A folding three-legged stool has its legs crossing in one central piece, which holds them at both ends of their swing. 50,000 are needed a year.

- Datum: the hub's upright axis and its mid-height plane.
- Three round tubes, 19.05 mm in diameter, 120° apart. Each swings in an upright plane 19 mm from the axis, from upright to 39°. Seen from above, all tops lean anticlockwise.
- Each tube turns on a 5 mm pin at mid-height that points at the axis. The pin's head, outward, is 7 mm across and 2.5 mm high. Its inner end takes a clip 9 mm across and 0.7 mm thick, fitted from below. The pin's length will follow the hub.
- The hub must stop each leg at both ends of travel.
- Open, a leg applies a spreading couple of up to 119 N m, or 635 N on its pin, with 77 N sideways 246 mm up the tube.
- Everything stays within a 100 mm circle. Rain, sun, -10 to 40 °C.

The 119 N m couple settles the shape. Each slot ends in a slanted cradle, at the top on one side and at the bottom on the other, moulded to a 19.1 mm bore at 39°. The two bear about 28 mm apart along the tube, so each takes 119 / 0.028 = 4.3 kN. The hub is 20 mm high and 80 mm across.

I mould it in a black, UV-stabilised PA6-GF30, which needs no coating outdoors. It is cored from below to a 3.8 mm top and a 3.2 mm rim, and 2.8 mm ribs carry the cradles' load to the rim and to the neighbouring slot. More ribs stay the slots' outer flanks against the sideways pull.

The slots are 19.45 mm wide and are formed from both faces, so they need no side cores. Each half ends 4.5 mm short of the far face and leaves a ledge there, which stops the upright leg.

The pin holes are drilled 5.2 mm afterwards. A 7.5 mm opening in the rim lets each head through to bear on the slot's wall, and the clip sits in the hollow middle.

The model, in CadQuery:

```python
"""Hub."""

from math import radians, tan
import cadquery as cq

LEAN = 39
OFFSET = 19
TUBE_D = 19.05
HUB_D, HUB_H, HUB_EDGE, HEAD_HOLE = 80, 20, 2.5, 7.5
WALL, RIM, RIB, RIB_PITCH, ROOT_R, DRAFT, CORE_DRAFT = 3.8, 3.4, 2.8, 17, 0.7, 1, 0.5  # cored from below
PLAY, SLOT_RUN, LEDGE = 0.4, 8.6, 4.5  # room for a leg to swing, and the folded leg's stops
CRADLE_D, CRADLE_RIB, CRADLE_PITCH, CRADLE_RUN = 19.1, 4.2, 6.6, 2  # the open leg's stops
CHEEK_L, BACKING_L, BACKING_AT, TIE_AT, TIE_L, STAY_L = 12, 44.5, 22, 28.5, 17, 20  # walls and ribs round a slot
SLOT_W = TUBE_D + PLAY
PIVOT_HOLE = 5.2
HEAD_D = 7
SLOPE = tan(radians(CORE_DRAFT))
SPREAD = HUB_H / 2 * SLOPE  # cores and slots have their nominal size at mid-height, and this much more all round at the mouth
CHEEK = SLOT_W / 2 + WALL + HEAD_D / 2 * SLOPE  # from a leg's axis to the outside of its slot's walls
CLIP_AT = OFFSET - CHEEK - PLAY


def cut_each_leg(body, tool):
    for turn in (0, 120, 240):
        body = body.cut(tool.rotate((0, 0, 0), (0, 0, 1), turn))
    return body


def hub_cores():
    corner_r = 1.3 * ROOT_R
    # drawn short by the corner radius all round, then grown back, which rounds the cores' corners
    cheeks = SLOT_W + 2 * WALL + 2 * corner_r
    backing = SLOT_W + 2 * corner_r
    rib = RIB + 2 * corner_r
    webs = (  # a walled slot for each leg, ribbed to the rim
        cq.Workplane("XY", origin=(0, 0, -HUB_H / 2))
        .pushPoints([(OFFSET, 0)])
        .slot2D(CHEEK_L + cheeks, cheeks, 90)
        .extrude(-1)
        .pushPoints([(OFFSET, 0)])
        .slot2D(BACKING_L + 2 * corner_r, backing, 90)
        .extrude(-1)
        .pushPoints([(OFFSET + HUB_D / 4, -RIB_PITCH / 2), (OFFSET + HUB_D / 4, RIB_PITCH / 2)])
        .rect(HUB_D / 2, rib)
        .extrude(-1)
        # each cradle is backed against the rim
        .pushPoints([(BACKING_AT, 0)])
        .rect(rib, HUB_D)
        .extrude(-1)
        # and against its neighbour
        .pushPoints([(-TIE_AT, 0)])
        .rect(rib, TIE_L)
        .extrude(-1)
        .pushPoints([(-TIE_AT - TIE_L / 2, 0)])
        .rect(TIE_L, rib)
        .extrude(-1)
        # its outer flank, which takes the seat's sideways pull, is stayed to the rim
        .pushPoints([(0, -HUB_D / 2), (0, HUB_D / 2)])
        .rect(rib, STAY_L)
        .extrude(-1)
    )
    outline = (
        cq.Workplane("XY", origin=(0, 0, -HUB_H / 2))
        .circle(HUB_D / 2 - RIM - corner_r)
        .extrude(-1)
    )
    return (
        cut_each_leg(outline, webs)
        .faces(">Z")
        .wires()
        .toPending()
        .offset2D(corner_r + SPREAD)
        .extrude(HUB_H - WALL, combine=False, taper=CORE_DRAFT)
        .faces(">Z")
        .edges()
        .fillet(ROOT_R)
    )


def half_slot():
    mouth = SLOT_W + 2 * SPREAD
    top = HUB_H / 2 - LEDGE
    floor = cq.Workplane("XY", origin=(OFFSET, 0, -HUB_H / 2))
    slot = (
        floor.pushPoints([(0, -(SLOT_RUN + PLAY / 2) / 2)])
        .slot2D(SLOT_RUN - PLAY / 2 + mouth, mouth, 90)
        .extrude(HUB_H - LEDGE, taper=CORE_DRAFT)
    )
    cradle_room = (
        cq.Workplane("XY", origin=(OFFSET, 0, -HUB_H / 2))
        .pushPoints([(0, -(CRADLE_RUN + PLAY) / 2)])
        .slot2D(CRADLE_RUN + mouth, mouth, 90)
        .extrude(HUB_H - LEDGE, taper=CORE_DRAFT)
    )
    low, high = CRADLE_RIB / 2 - SPREAD, CRADLE_RIB / 2 + top * SLOPE
    rib = (
        cq.Workplane("XZ", origin=(OFFSET, 0, 0))
        .polyline([(-low, -HUB_H / 2), (low, -HUB_H / 2), (high, top), (-high, top)])
        .close()
        .extrude(HUB_D / 2)
    )
    for side in (-1, 1):  # two ribs in its far end carry the cradle on toward the pivot
        slot = slot.cut(rib.translate((side * CRADLE_PITCH / 2, 0, 0)).cut(cradle_room))
    return slot


def hub_moulding():
    hub = (
        cq.Workplane("XY", origin=(0, 0, -HUB_H / 2))
        .circle(HUB_D / 2)
        .extrude(HUB_H, taper=DRAFT)
        .edges("%CIRCLE")
        .fillet(HUB_EDGE)
        .cut(hub_cores())
    )
    # each slot's halves leave a ledge above and below, which stop the folded leg
    slot = half_slot()
    hub = cut_each_leg(hub, slot)
    hub = cut_each_leg(hub, slot.rotate((0, 0, 0), (1, 0, 0), 180))
    # cradles above and below stop the open leg
    cradle = (
        cq.Workplane("XY")
        .cylinder(3 * HUB_H, CRADLE_D / 2)
        .rotate((0, 0, 0), (1, 0, 0), -LEAN)
        .translate((OFFSET, 0, 0))
    )
    return cut_each_leg(hub, cradle)


pivot = (
    cq.Workplane("YZ", origin=(CLIP_AT, 0, 0))
    .circle(PIVOT_HOLE / 2)
    .extrude(HUB_D / 2 - CLIP_AT)
    .union(
        cq.Workplane("YZ", origin=(HUB_D / 2 - RIM - 1, 0, 0))
        .circle(HEAD_HOLE / 2)
        .extrude(RIM + 1)
    )
)

result = cut_each_leg(hub_moulding(), pivot)
```
